This housing holds the piston and guides the four crossed jaws of a robot's centring gripper: 1,200 a year, indoors, air to 0.7 MPa, 123 N outward on each finger at height 79, diameter at most 70 mm. Heights from its rear face, in mm: a 41.95 cap at 3.75–7.8 held by a DIN 472 42×1.75 ring at 2; a piston for 40 bore, rim from 8.3, seal from 13.4, stopping at 24; an 11.93 rod with 11.8×1.8 O-ring; a 24.93 wedge head working at 31.7–43.2; jaw feet 15.5×6.92 at 34, necks 7.97; a 40.2×2.28 cover flush at 46, its four M3×8 screws on a 30 circle between jaws. Outside it takes M5 screws from the front or M6 from behind on 44×28, a spigot in a 42 H9×2 recess, 4 mm dowels at ±26.5 along the 44 side and one jaw pair, two M5 fittings and two 4 mm round switches.

The housing is cylinder and jaw guide in one, so it needs strength, low mass and a hard skin: 7075-T6, hard anodised. It starts as an extrusion that already has the two keyhole switch grooves, which saves cutting a 46 mm long undercut. It is then turned and milled from both ends.

An outside diameter of 62 mm leaves 1.9 mm beyond the M6 threads. A 7.3 mm wall parts the cylinder from the wedge pocket. Its seal groove sits toward the rear, so that a 3.7 mm land in front can take the wedge's side load.

The opening port enters at 9.5, beside the piston's rim. The bore is therefore relieved by 0.5 mm in radius there, and is back to 40 mm at 12, before the seal at 13.4. The other port reaches the cylinder floor through a riser in the wall.

The T-slots are 7 mm high with 8.05 mm throats. That gives the jaws 0.08 mm of play as machined, of which the anodising takes up 0.025.

The part in build123d (millimetres):

```python
"""Body."""

import math
from build123d import *

BODY_D = 62
BODY_LENGTH = 46
NOSE_D = 61.8
NOSE_Z = 32.5
NOSE_CHAMFER = 2
EDGE = 0.3
FINE_EDGE = 0.2
JAWS = 4
SLOT_Z = 34
SLOT_WIDTH = 16
SLOT_HEIGHT = 7
NECK_SLOT = 8.05
SLOT_RELIEF = 0.5
LIP_CHAMFER = 0.3  # clears the jaw's root
MOUNT_X, MOUNT_Y = 44, 28
MOUNT_HOLE = 5.1
MOUNT_RECESS = 9.5  # takes an ISO 4762 M5 head
MOUNT_RECESS_DEPTH = 9
MOUNT_SINK = 6.1
MOUNT_THREAD, MOUNT_THREAD_DEPTH = 6, 12
DOWEL_D, DOWEL_DEPTH = 4, 4  # for ISO 2338 pins
DOWEL_DRILL, DOWEL_DRILL_DEPTH = 3.8, 4.6
DOWEL_R = 26.5
DOWEL_SLOT = 6
SENSOR_ANGLES = (55, 125)
SENSOR_R = 26.7
SENSOR_D = 4.4
SENSOR_THROAT = 3
SENSOR_FLARE_R = 28.7
SENSOR_FLARE = 40
OPEN_PORT = (-70, 9.5)
CLOSE_PORT = (-110, 27.5)
PORT_SPOT_D = 10
PORT_SPOT_R = 30
PORT_THREAD = 5
PORT_THREAD_DEPTH, PORT_DRILL_DEPTH = 5, 6.6
AIR_D = 1.5
RISER_D, RISER_R, RISER_DEPTH = 3.2, 17.5, 4.5  # from the cylinder floor to the closing port's drilling
BORE = 40
FLOOR_Z = 24
SEAT_D = 42.055  # as machined; anodised, its mouth is the locating recess, 42 H9 x 2
SEAT_Z = 8
SEAT_FLARE, SEAT_LEAD = 0.35, 0.6  # lead the cap seal in at the mouth, and again past the ring's groove
LEAD_IN = 0.5  # radial, more than any seal stands out of its groove
GALLERY_Z = 10.5  # so far the bore is relieved: the opening port's air passes the piston's rim, and its edge misses the seal
BORE_LEAD = 1.5
RING_Z = 2
RING_GROOVE_D, RING_GROOVE_WIDTH = 44.6, 1.95  # as machined; anodised, 44.5 H12 x 1.85 H13 to DIN 472
ROD_BORE = 12
ROD_GROOVE_D, ROD_GROOVE_WIDTH, ROD_GROOVE_Z = 15.1, 2.3, 25  # the long land in front of it takes the wedge's side load
POCKET_D, POCKET_Z = 25, 31.3
COVER_SEAT_D = 40.8
COVER_THICKNESS = 2.28  # stock sheet
COVER_Z = BODY_LENGTH - COVER_THICKNESS
SCREW_CIRCLE = 30
SCREW_ANGLE = 45
SCREW_THREAD = 3
SCREW_THREAD_DEPTH, SCREW_DRILL_DEPTH = 7, 8.5
JAW_HEIGHT = 15
PITCH = {3: 0.5, 4: 0.7, 5: 0.8, 6: 1}
DRILL_POINT = 140
MOUTH = 0.2
ON_BASE = (Align.CENTER, Align.CENTER, Align.MIN)
HANGING = (Align.CENTER, Align.CENTER, Align.MAX)
STANDING = (Align.CENTER, Align.MIN)
CORNER = (Align.MIN, Align.MIN)
MOUNT_POINTS = [(sx * MOUNT_X / 2, sy * MOUNT_Y / 2) for sx, sy in ((1, 1), (-1, 1), (-1, -1), (1, -1))]


def polar(radius, angle):
    return radius * math.cos(math.radians(angle)), radius * math.sin(math.radians(angle))


def point_length(d):
    return d / 2 / math.tan(math.radians(DRILL_POINT / 2))


def port_plane(port):
    """A port's spot face, its z pointing out of the body."""
    angle, z = port
    return Plane((*polar(PORT_SPOT_R, angle), z), x_dir=(0, 0, 1), z_dir=(*polar(1, angle), 0))


def blind_hole(d, depth):
    """What a drill takes away below z = 0."""
    with BuildPart(mode=Mode.PRIVATE) as hole:
        with BuildSketch(Plane.XZ):
            Polygon((0, 0), (0, -depth - point_length(d)), (d / 2, -depth), (d / 2, 0), align=None)
        revolve(axis=Axis.Z)
    return hole.part


def tapped_hole(d, thread_depth, drill_depth):
    """A countersunk, drilled and tapped blind hole below z = 0."""
    core = d - PITCH[d]
    with BuildPart(mode=Mode.PRIVATE) as hole:
        with BuildSketch(Plane.XZ):
            Polygon((0, 0), (0, -drill_depth - point_length(core)), (core / 2, -drill_depth), (core / 2, -thread_depth),
                    (d / 2, -thread_depth), (d / 2, -MOUTH), (d / 2 + MOUTH, 0), align=None)
        revolve(axis=Axis.Z)
    return hole.part


def sensor_grooves():
    """The two keyhole grooves of the body's extrusion."""
    reach = BODY_D / 2 + 3
    mouth = SENSOR_THROAT / 2 + (reach - SENSOR_FLARE_R) * math.tan(math.radians(SENSOR_FLARE))
    flank = [(SENSOR_R, SENSOR_THROAT / 2), (SENSOR_FLARE_R, SENSOR_THROAT / 2), (reach, mouth)]
    with BuildSketch(mode=Mode.PRIVATE) as grooves:
        for angle in SENSOR_ANGLES:
            Polygon(*[(x, -y) for x, y in flank], *flank[::-1], align=None, rotation=angle)
            with Locations(polar(SENSOR_R, angle)):
                Circle(SENSOR_D / 2)
    return grooves.sketch


def mount_recess():
    """A recess below z = 0 that is open toward +x, with its edge broken."""
    with BuildPart(mode=Mode.PRIVATE) as recess:
        for width, depth, taper in ((MOUNT_RECESS, MOUNT_RECESS_DEPTH, 0), (MOUNT_RECESS + 2 * FINE_EDGE, 2 * FINE_EDGE, 45)):
            with BuildSketch(), Locations((MOUNT_RECESS / 2, 0)):
                SlotCenterToCenter(MOUNT_RECESS, width)
            extrude(amount=-depth, taper=taper)
    return recess.part


grooves, recess = sensor_grooves(), mount_recess()
screw_hole = tapped_hole(SCREW_THREAD, SCREW_THREAD_DEPTH, SCREW_DRILL_DEPTH)
port_hole = tapped_hole(PORT_THREAD, PORT_THREAD_DEPTH, PORT_DRILL_DEPTH)
air_hole = blind_hole(AIR_D, PORT_SPOT_R - RISER_R)
riser_hole = blind_hole(RISER_D, RISER_DEPTH)
dowel_hole = blind_hole(DOWEL_DRILL, DOWEL_DRILL_DEPTH)
with BuildPart() as body:
    # Barrel with its stepped, chamfered nose
    with BuildSketch(Plane.XZ):
        Polygon((0, 0), (BODY_D / 2 - EDGE, 0), (BODY_D / 2, EDGE), (BODY_D / 2, NOSE_Z), (NOSE_D / 2, NOSE_Z),
                (NOSE_D / 2, BODY_LENGTH - NOSE_CHAMFER), (NOSE_D / 2 - NOSE_CHAMFER, BODY_LENGTH), (0, BODY_LENGTH), align=None)
    revolve(axis=Axis.Z)
    extrude(grooves, BODY_LENGTH, dir=(0, 0, 1), mode=Mode.SUBTRACT)

    # Cap seat, cylinder, rod guide, wedge pocket and cover seat
    groove_end = RING_Z + RING_GROOVE_WIDTH
    with BuildSketch(Plane.XZ):
        Polygon((0, 0), (SEAT_D / 2 + SEAT_FLARE, 0), (SEAT_D / 2, SEAT_LEAD), (SEAT_D / 2, groove_end),
                (SEAT_D / 2 + SEAT_FLARE, groove_end), (SEAT_D / 2, groove_end + SEAT_LEAD), (SEAT_D / 2, SEAT_Z),
                (BORE / 2 + LEAD_IN, SEAT_Z), (BORE / 2 + LEAD_IN, GALLERY_Z), (BORE / 2, GALLERY_Z + BORE_LEAD), (BORE / 2, FLOOR_Z),
                (ROD_BORE / 2 + EDGE, FLOOR_Z), (ROD_BORE / 2, FLOOR_Z + EDGE),
                (ROD_BORE / 2, POCKET_Z - EDGE), (ROD_BORE / 2 + EDGE, POCKET_Z),
                (POCKET_D / 2, POCKET_Z), (POCKET_D / 2, COVER_Z - EDGE), (POCKET_D / 2 + EDGE, COVER_Z),
                (COVER_SEAT_D / 2, COVER_Z), (COVER_SEAT_D / 2, BODY_LENGTH - EDGE),
                (COVER_SEAT_D / 2 + FINE_EDGE, BODY_LENGTH), (0, BODY_LENGTH), align=None)
        with Locations((0, RING_Z)):
            Rectangle(RING_GROOVE_D / 2, RING_GROOVE_WIDTH, align=CORNER)
        with Locations((0, ROD_GROOVE_Z)):
            Rectangle(ROD_GROOVE_D / 2, ROD_GROOVE_WIDTH, align=CORNER)
    revolve(axis=Axis.Z, mode=Mode.SUBTRACT)

    # Two crossing T-slots, relieved under the jaws; the lips' chamfers clear the jaws' roots
    for plane in (Plane.YZ, Plane.XZ):
        with BuildSketch(plane) as slot:
            with Locations((0, SLOT_Z)):
                Rectangle(SLOT_WIDTH, SLOT_HEIGHT, align=STANDING)
            with Locations((0, SLOT_Z - SLOT_RELIEF)):
                Rectangle(NECK_SLOT, JAW_HEIGHT, align=STANDING)
            chamfer(slot.vertices().group_by(Axis.Y)[2].sort_by(Axis.X)[1:3], LIP_CHAMFER)
        extrude(amount=BODY_D, both=True, mode=Mode.SUBTRACT)

    # Mounting recesses, open to the rim; their front edges and those of the switch grooves are broken
    recess_z = BODY_LENGTH - MOUNT_RECESS_DEPTH
    with Locations(*[Location((x, y, BODY_LENGTH), math.degrees(math.atan2(y, x))) for x, y in MOUNT_POINTS]):
        add(recess, mode=Mode.SUBTRACT)
    with Locations(*[(*polar(SENSOR_R, angle), BODY_LENGTH) for angle in SENSOR_ANGLES]):
        Cone(0, SENSOR_D / 2 + FINE_EDGE, SENSOR_D / 2 + FINE_EDGE, align=HANGING, mode=Mode.SUBTRACT)
    with Locations(*[(x, y, recess_z) for x, y in MOUNT_POINTS]):
        CounterSinkHole(MOUNT_HOLE / 2, MOUNT_SINK / 2, counter_sink_angle=90)

    # Rear face: mounting threads, dowel hole and dowel slot
    with Locations(*MOUNT_POINTS):
        Cylinder(MOUNT_THREAD / 2, MOUNT_THREAD_DEPTH, align=ON_BASE, mode=Mode.SUBTRACT)
        Cone(MOUNT_THREAD / 2 + MOUTH, MOUNT_THREAD / 2, MOUTH, align=ON_BASE, mode=Mode.SUBTRACT)
    with BuildSketch():
        with Locations((-DOWEL_R, 0)):
            Circle(DOWEL_D / 2)
        with Locations((DOWEL_R, 0)):
            SlotOverall(DOWEL_SLOT, DOWEL_D)
    extrude(amount=DOWEL_DEPTH, mode=Mode.SUBTRACT)
    with Locations((-DOWEL_R, 0)):
        add(dowel_hole, rotation=(180, 0, 0), mode=Mode.SUBTRACT)
        Cone(DOWEL_D / 2 + EDGE, DOWEL_D / 2, EDGE, align=ON_BASE, mode=Mode.SUBTRACT)

    # Cover screws
    with Locations((0, 0, COVER_Z)), PolarLocations(SCREW_CIRCLE / 2, JAWS, SCREW_ANGLE):
        add(screw_hole, mode=Mode.SUBTRACT)

    # Ports and their drillings
    with Locations(port_plane(OPEN_PORT), port_plane(CLOSE_PORT)):
        Cylinder(PORT_SPOT_D / 2, BODY_D - PORT_SPOT_R, align=ON_BASE, mode=Mode.SUBTRACT)
        add(port_hole, mode=Mode.SUBTRACT)
        add(air_hole, mode=Mode.SUBTRACT)
    with Locations(Location((*polar(RISER_R, CLOSE_PORT[0]), FLOOR_Z), (180, 0, 0))):
        add(riser_hole, mode=Mode.SUBTRACT)

result = body.part
```
